- Sets the gap between two small hardened jaws to suit a hook's wire, and then carries the grip as their pivot.
- It passes freely through a slot 5.2 x 4.1 mm in the first jaw, 4.75 mm thick, and screws into an M4 thread through the second, also 4.75 mm thick.
- Its head bears on a rib across the first jaw's back: 0.3 mm high, 1.5 mm wide, 7 mm long, cut through by the slot. The jaw rocks on that rib.
- The jaws stand about 1 mm apart at the screw in normal use.
- Tension when gripping: 1,700 N (400 N from the cam, 1,300 N from the hook).
- Turned by fingertips, with the grip released.
- Room: another part ends 7 mm from the screw's axis.
- 1,500 a year, for indoor use.

The tension is modest for the shank: 1,700 N on M4 is 194 MPa. Pressure under the head is the harder case. The slot leaves two short pieces of rib, together about 4.3 mm², so the head sees some 390 MPa while it rocks. A soft screw would soon be dented. I use 42CrMo4, hardened and tempered to about 39 HRC and blackened.

The head is 7.2 mm across and 3.5 mm high with a straight knurl. That spans the rib, gives fingertips a hold, and stays inside the 7 mm of room.

Below the head the shank is 11 mm long. Rib, first jaw and a 1 mm gap take up 6.05 mm, so the end just passes through the second jaw and uses nearly all of its thread. A 0.5 mm chamfer starts it. The screw is turned, knurled and threaded from bar before hardening.

The model, in OpenSCAD:

```openscad
// Adjusting screw.

$fn = 96;

M4 = 4;
EDGE = 0.5;
KNURL_PITCH = 1;
KNURL_W = 0.45;
ADJUST_HEAD_D = 7.2;
ADJUST_HEAD_H = 3.5;
ADJUST_L = 11;
eps = 0.01;

// The grooves of a straight knurl.
module straight_knurl(d, z, length) {
    count = 2 * round(PI * d / KNURL_PITCH / 2);
    translate([0, 0, z - eps])
        linear_extrude(length + 2 * eps)
            for (i = [0 : count - 1])
                rotate(180 / count + i * 360 / count)
                    translate([d / 2, 0])
                        rotate(45)
                            square(KNURL_W, center = true);
}

module screw() {
    difference() {
        rotate_extrude()
            polygon([
                [0, -ADJUST_L],
                [M4 / 2 - EDGE, -ADJUST_L],
                [M4 / 2, -ADJUST_L + EDGE],
                [M4 / 2, 0],
                [ADJUST_HEAD_D / 2, 0],
                [ADJUST_HEAD_D / 2, ADJUST_HEAD_H - EDGE],
                [ADJUST_HEAD_D / 2 - EDGE, ADJUST_HEAD_H],
                [0, ADJUST_HEAD_H]
            ]);
        straight_knurl(ADJUST_HEAD_D, 0, ADJUST_HEAD_H);
    }
}

screw();
```
